A cassette elevator carries its control board upright beside the lift column, with a heat sink and sensors above. Design the post that holds them. Datum: the base plate's top and the midpoint between two M5 screws that come up through it, 28 mm apart front to back.

- The board's near face lies 30.35 mm to the right, on M3 standoffs 24 mm long and 8 mm wide. Four stand at heights 19 and 209 mm, 15.5 mm in front and 14.5 mm behind. A fifth, at 114 mm and 14.5 mm behind, earths the board through the post to the plate.
- The heat sink, 45 mm front to back, sits at 213 mm, held by two M4 screws 16 mm apart.
- The moving platform passes 16.7 mm to the left.
- Load: about 0.3 kg, swung at 45°/s. The sensors pass a moving cassette at 3 mm, so the post mustn't lean.
- 200 pieces yearly.

A solid bar does all of this: 12.7 x 45 x 213 mm, aluminium 6061-T6, milled to width and length and drilled. It is stiff for a load of 0.3 kg, and it conducts the earth current.

- The board's distance less the standoffs, 30.35 - 24, puts the mounting face 6.35 mm from the foot screws. That is half of 12.7 mm bar, so the screws sit in its middle with 3.85 mm of metal on either side of the M5 threads.
- The 45 mm width supports the heat sink over its full length and leaves at least 3 mm beyond the standoffs.
- The height sets the level of the heat sink, and with it that of the sensors.
- Five 3.4 mm holes go right through, so the standoffs' screws are tightened from the open left side. Their low heads stay more than 8 mm from the platform.
- The surface is anodised, which insulates, and so is the plate's. Toothed washers cut through it under the fifth standoff's screw and under the heads of the M5 screws, which lead the current on to the plate. The current enters these screws by their threads in the post, where no washer cuts the coating and an anodised thread could break the earth path. The post's M5 threads are therefore plugged while it is anodised, and stay bare.

CAD program (CadQuery, mm):

```python
"""Upright."""

import cadquery as cq

SIDES = (-1, 1)
PLATE = 9.5
BAR = 12.7
PITCH = {2.5: 0.45, 3: 0.5, 4: 0.7, 5: 0.8, 6: 1, 8: 1.25, 12: 1.75}
CLEAR = {2.5: 2.9, 3: 3.4, 4: 4.5, 5: 5.5, 6: 6.6, 8: 9}
SWING_Z = 207.5
SWING_TOP = SWING_Z + PLATE
UPRIGHT_Y, UPRIGHT_L, UPRIGHT_H = -32.5, 45, 213
UPRIGHT_SCREWS = [(0, side * 14) for side in SIDES]
NYLON_STANDOFFS, EARTH_STANDOFF = [(y, z) for z in (236, 426) for y in (-48, -18)], (-18, 331)  # y, z
STANDOFFS = [*NYLON_STANDOFFS, EARTH_STANDOFF]
SINK_SCREW_YS = (-8, 8)


def drilled(face, points, d, depth):
    """Blind holes that end in the drill's point."""
    tip = cq.Solid.makeCone(d / 2, 0, 0.3 * d, cq.Vector(0, 0, -depth), cq.Vector(0, 0, -1))
    return (
        face.pushPoints(points)
        .hole(d, depth)
        .pushPoints(points)
        .cutEach(lambda loc: tip.moved(loc), True)
    )


def tapped(face, points, d, depth, further=3):
    """Blind threads; the tap drill goes some pitches further."""
    body = drilled(face, points, d - PITCH[d], depth + further * PITCH[d])
    return body.pushPoints(points).hole(d, depth)


upright = cq.Workplane("XY").box(BAR, UPRIGHT_L, UPRIGHT_H, centered=(True, True, False))
# The M5 threads lead the earth current into their screws: plug them while the upright is anodised
upright = tapped(upright.faces("<Z").workplane(centerOption="CenterOfBoundBox"), UPRIGHT_SCREWS, 5, 12)
upright = tapped(
    upright.faces(">Z").workplane(centerOption="CenterOfBoundBox"), [(0, y) for y in SINK_SCREW_YS], 4, 10
)
standoff_holes = (
    cq.Workplane("YZ")
    .pushPoints([(y - UPRIGHT_Y, z - SWING_TOP) for y, z in STANDOFFS])
    .circle(CLEAR[3] / 2)
    .extrude(BAR, both=True)
)

result = upright.cut(standoff_holes)
```
